Our floor robot has a spinning laser scanner on top, and it needs a fixed cap so that furniture never touches the spinning head. Heights count from the flat round seat on the rear panel, which is 73 mm across. The panel is 2 mm thick there and has four 2.5 mm holes, open from below, at 32.3 mm from the centre and at 45°, 135°, 225° and 315°.

The head is 57 mm across and ends 10.5 mm above the seat. Its beam is 7 mm high, centred 4 mm up, and wants as free a view all round as you can give it. Keep the top below 20 mm, since the robot runs under beds. If it wedges there, the wheels push with up to 34 N sideways on the cap. It's a visible part in a living room. We need 100,000 a year.

The beam needs an open band from 0.5 to 7.5 mm above the seat, so the cap is a lid on four legs, one over each hole. A clear ring would avoid the legs' shadows, but it would scratch and bend the beam.

Moulded ABS gives a good visible face and takes screws directly. The lid is 2 mm thick and its top lies 14 mm above the seat, which leaves 1.5 mm over the head. Its skirt ends at 8 mm, just above the beam. The top edge is rounded to 4 mm.

The legs are about 6 mm wide and clear the head by 0.7 mm. Each hides about 11° of the view. A 34 N push, shared by four legs 12 mm long, bends each with 102 N mm, or about 5 MPa, far below what ABS stands. A cored hole 12 mm deep in each leg takes a 2.2 mm thread-forming screw from below.

The legs start at the lid's underside, 12 mm above the seat, and reach 35.9 mm from the centre, where the rounded edge still just covers them. If they started 0.2 mm higher, inside the lid, the edge would be only 35.8 mm out at that height, and each leg would leave a ledge of about 0.1 mm on the visible face.

The part in CadQuery (millimetres):

```python
"""Turret cap. Heights count from the floor: the seat on the rear panel is at z = 84."""

import math
import cadquery as cq

WALL, STEEP = 2, 0.6  # STEEP: the draft of tall ribs and walls
BOSS = 6.4
PILOT_S = 1.7
HEIGHT = 98
TURRET_R = 36.5
Z_TURRET = (84, 92)
LEG_R = 32.3
LEG_ANGLES = (45, 135, 225, 315)


def polar(r, angle, x=0, y=0):
    return x + r * math.cos(math.radians(angle)), y + r * math.sin(math.radians(angle))


def link(a, ra, b, rb):
    """The outline round two circles, which stand at a and b on the x axis."""
    spread = math.degrees(math.acos((ra - rb) / (b - a)))
    return (
        cq.Workplane("XY", origin=(0, 0, HEIGHT - WALL))
        .moveTo(*polar(ra, spread, a))
        .threePointArc((a - ra, 0), polar(ra, -spread, a))
        .lineTo(*polar(rb, -spread, b))
        .threePointArc((b + rb, 0), polar(rb, spread, b))
        .close()
    )


z = Z_TURRET[1]
cap = (
    cq.Workplane("XZ")
    .polyline([
        (0, HEIGHT - WALL), (TURRET_R - 4, HEIGHT - WALL), (TURRET_R - 2.1, HEIGHT - 4),
        (TURRET_R - WALL, z), (TURRET_R, z), (TURRET_R - 0.1, HEIGHT), (0, HEIGHT),
    ])
    .close()
    .revolve(360, (0, 0, 0), (0, 1, 0))
    .faces(">Z").edges().fillet(4)
)

legs = [polar(LEG_R, a) for a in LEG_ANGLES]
depth = HEIGHT - WALL - Z_TURRET[0]
leg = link(LEG_R - 0.1, BOSS / 2 - 0.2, LEG_R + 0.7, BOSS / 2 - 0.3).extrude(-depth, taper=STEEP)  # any higher, they would poke out of the rounded edge
for a in LEG_ANGLES:
    cap = cap.union(leg.rotate((0, 0, 0), (0, 0, 1), a))

# Deep cored holes, which have this size half-way down
wide = PILOT_S + depth * math.tan(math.radians(STEEP))
seat = cq.Workplane("XY", origin=(0, 0, Z_TURRET[0])).pushPoints(legs)
cap = cap.cut(seat.circle(wide / 2).extrude(depth, taper=STEEP))

# Chamfers at the mouths of holes
cap = cap.cut(seat.circle((wide + 0.6) / 2).extrude(0.4, taper=45))

result = cap
```
